The upper back of a clothed android needs a firm outer form over its metal chest frame. Measure from the floor under the neck's axis, y to the rear. The form runs from the hip cover at 1,060 mm to the collar at 1,407 mm and meets the front form at y 0. The body is 119 mm to each side and 66 mm deep at 1,080 mm height, and 124 and 76 mm at 1,220 mm. The frame's sides stand at x ±98 mm, with M4 threads at y 18 mm and heights of 1,110 and 1,225 mm; its back wall is at y 34 mm. Raised arms need all space beyond x 124 mm from 1,214 mm up, 118 mm from 1,234 mm, and 104 mm above 1,345 mm; between 1,300 and 1,345 mm the limit slants from 118 to 104 mm. Guests may push with 50 N. 60 robots a year, one each.

A body shape with bosses on its inside would need a large, split mould. At 60 a year it is printed in PA12 powder, which needs no tool and lets the bosses grow from the wall.

The wall is 3 mm thick. Four bosses of 12.8 mm run inward to the frame and stop 0.05 mm short of its sides, until the screws draw them on. A push on the back acts across the screws, about 12 N on each if it comes midway between their heights. At the middle of the collar it has a lever: the upper two take 50 × 297 / 115 = 129 N, or 65 N each, and the lower two 40 N each the other way. At the top of one shoulder, 98 mm out and 1,390 mm up, that side's two screws take it all, the upper one 50 × 280 / 115 = 122 N. Tightened to 0.5 N m, an M4 screw clamps with about 0.5 / (0.2 × 0.004) = 625 N, and at a friction of 0.2 its grip holds 125 N, which is only just enough. If the nylon creeps and a screw slips, its shank presses on the hole with 122 / (4 × 2) = 15 MPa, about a third of what PA12 bears. The M4 heads sink into counterbores with 2 mm of nylon under them, and nothing stands out under the clothes.

The shoulder openings are cut straight through from front to back along the arms' limits. The front edge stops 0.15 mm short of y 0, so that two printed edges do not fight each other.

The model, in FreeCAD:

```python
"""Chest back. The neck's axis stands at y 20 here, so each y is 20 more than in the text above."""

import math
import FreeCAD as App
import Part
from FreeCAD import Vector

AXIS_Y = 20  # legs, shoulders and neck lie in this plane
TRUNK_T = 3
TORSO = [(420, 13, 162, -78, 112, 2.5), (583, 9, 162, -80, 116, 2.5), (715, 5, 160, -80, 119, 2.5), (810, 2, 154, -79, 120, 2.6), (888, 0, 144, -78, 117, 2.7),
         (955, 0, 134, -77, 106, 2.8), (1020, 0, 124, -75, 92, 2.9), (1080, 0, 119, -74, 86, 2.9), (1150, 0, 121, -78, 90, 2.8), (1220, 0, 124, -80, 96, 2.7),
         (1280, 0, 134, -72, 97, 2.6), (1330, 0, 158, -55, 91, 2.5), (1368, 0, 168, -40, 79, 2.4), (1390, 0, 156, -30, 70, 2.3), (1401, 0, 112, -25, 66, 2.2),
         (1409, 0, 62, -22.5, 63.5, 2.1), (1422, 0, 45, -21.5, 62, 2), (1440, 0, 41, -21, 61, 2), (1492, 0, 41, -21, 61, 2)]
WAIST_Z = 1060
COLLAR_Z = 1407
BUST = [(56, 1214, 40, 44, 27)]
BOX_HALF = 98
SHOULDER_ROOM = [(124, 1214), (200, 1214), (200, 1450), (104, 1450), (104, 1345), (118, 1300), (118, 1234), (124, 1234)]  # left free for the raised arm, and for a finger in the armpit
SHELL_SCREW_Y, SHELL_SCREW_Z = 38, (1110, 1225)


def bisect(values, v):
    """How many of the sorted values are not above v."""
    return sum(1 for value in values if value <= v)


def row_at(rows, z):
    """The row at height z, on curves that pass through the given rows and never overshoot them."""
    k = min(max(bisect([r[0] for r in rows], z) - 1, 0), len(rows) - 2)
    rate = lambda j, i: (rows[j + 1][i] - rows[j][i]) / (rows[j + 1][0] - rows[j][0])

    def slope(j, i):
        p, q = rate(max(j - 1, 0), i), rate(min(j, len(rows) - 2), i)
        return 2 * p * q / (p + q) if p * q > 0 else 0

    h = rows[k + 1][0] - rows[k][0]
    t = (z - rows[k][0]) / h
    return (z, *((1 + 2 * t) * (1 - t) ** 2 * rows[k][i] + t * t * (3 - 2 * t) * rows[k + 1][i] + h * t * (1 - t) * ((1 - t) * slope(k, i) - t * slope(k + 1, i)) for i in range(1, 6)))


def grown(rows, z, grow):
    """The row at z, moved out square to the surface by grow."""
    (_, x, half, front, back, n), below, above = row_at(rows, z), row_at(rows, z - 1.5), row_at(rows, z + 1.5)
    side, fore, aft = ((above[i] - below[i]) / 3 for i in (2, 3, 4))
    steep = max(side, -fore, aft, key=abs)
    rise = -grow * steep / math.hypot(1, steep)
    out = lambda s: s * rise + grow * math.hypot(1, s)
    return z + rise, x, half + out(side), front - out(-fore), back + out(aft), n


def swell(bumps, x, z):
    return sum(rise * math.exp(-(((x - s * bx) / wide) ** 2) - ((z - bz) / high) ** 2) for bx, bz, wide, high, rise in bumps for s in ((1, -1) if bx else (1,)))


def section(row, around, crowd, relief):
    """One closed outline, starting at the back. crowd draws its points toward the front."""
    z, x, half, front, back, n = row
    points = []
    for k in range(around):
        turn = 2 * math.pi * k / around
        turn += crowd * math.sin(turn)
        s, c = math.sin(turn), math.cos(turn)
        norm = (abs(s) ** n + abs(c) ** n) ** (1 / n)
        px, py = x + half * s / norm, (front + back) / 2 + (back - front) / 2 * c / norm
        points.append(Vector(px, py - (relief(px, z) * min(1, -2 * c) if c < 0 else 0), z))
    curve = Part.BSplineCurve()
    curve.interpolate(Points=points, PeriodicFlag=True, Parameters=[float(k) for k in range(around + 1)])
    return Part.Wire([curve.toShape()])


def form(rows, grow, low, high, step, around, crowd, relief):
    """A smooth upright solid through rows, grown or shrunk, between two heights. relief(x, z) lifts its front."""
    fine = []
    for k in range(round(2 * (rows[-1][0] - rows[0][0])) + 1):
        row = grown(rows, rows[0][0] + k / 2, grow)
        if row[2] > 1 and row[4] - row[3] > 1 and (not fine or row[0] > fine[-1][0] + 0.01):
            fine.append(row)
    fine = [row_at(fine, low), *(r for r in fine if low + 0.01 < r[0] < high - 0.01), row_at(fine, high)]
    run = [0]
    for a, b in zip(fine, fine[1:]):
        run.append(run[-1] + math.hypot(b[0] - a[0], max(abs(b[i] - a[i]) for i in (2, 3, 4))))
    count, sections = max(round(run[-1] / step), 4), []
    for i in range(count + 1):
        k = min(bisect(run, run[-1] * i / count) - 1, len(fine) - 2)
        t = (run[-1] * i / count - run[k]) / (run[k + 1] - run[k])
        sections.append(section([u + (v - u) * t for u, v in zip(fine[k], fine[k + 1])], around, crowd, relief))
    return Part.makeLoft(sections, True, False, False, 8)


def block(x, y, z):
    """A box between pairs of coordinates."""
    return Part.makeBox(abs(x[1] - x[0]), abs(y[1] - y[0]), abs(z[1] - z[0]), Vector(min(x), min(y), min(z)))


def bust(x, z):
    return swell(BUST, x, z)


def torso(grow, low, high):
    return form(TORSO, grow, low, high, step=12, around=40, crowd=0.25, relief=bust)


# each seat is a point and the way out from it
SHELL_SEATS = [(Vector(s * BOX_HALF, SHELL_SCREW_Y, z), Vector(s, 0, 0)) for s in (1, -1) for z in SHELL_SCREW_Z]


def shell_bosses(seats, within, d):
    """Bosses that run from the seats out to a shell, and the counterbored holes in them; the floor under the screw is 2 thick."""
    bosses, holes = [], []
    for seat, out in seats:
        bosses.append(Part.makeCylinder(d + 2.4, 60, seat + out * 0.05, out).common(within))
        bore = Part.makeCylinder(d / 2 + 0.3, 10, seat - out, out)
        holes.append(bore.fuse(Part.makeCylinder(d + 0.4, 68, seat + out * 2, out)))
    return bosses, holes


low, high = WAIST_Z, COLLAR_Z
bosses, holes = shell_bosses(SHELL_SEATS, torso(-0.8, low, high), 4)
shell = torso(0, low, high)
shell = shell.cut(torso(-TRUNK_T, low - 3, high + 1.5))
shell = shell.cut(block((-200, 200), (AXIS_Y + 0.15, -200), (low - 5, high + 5)))
for boss in bosses:
    shell = shell.fuse(boss)
for hole in holes:
    shell = shell.cut(hole)
for s in (1, -1):
    outline = [Vector(s * x, -150, z) for x, z in SHOULDER_ROOM]
    room = Part.Face(Part.makePolygon(outline + outline[:1])).extrude(Vector(0, 300, 0))
    shell = shell.cut(room)

result = shell
Part.show(result)
```
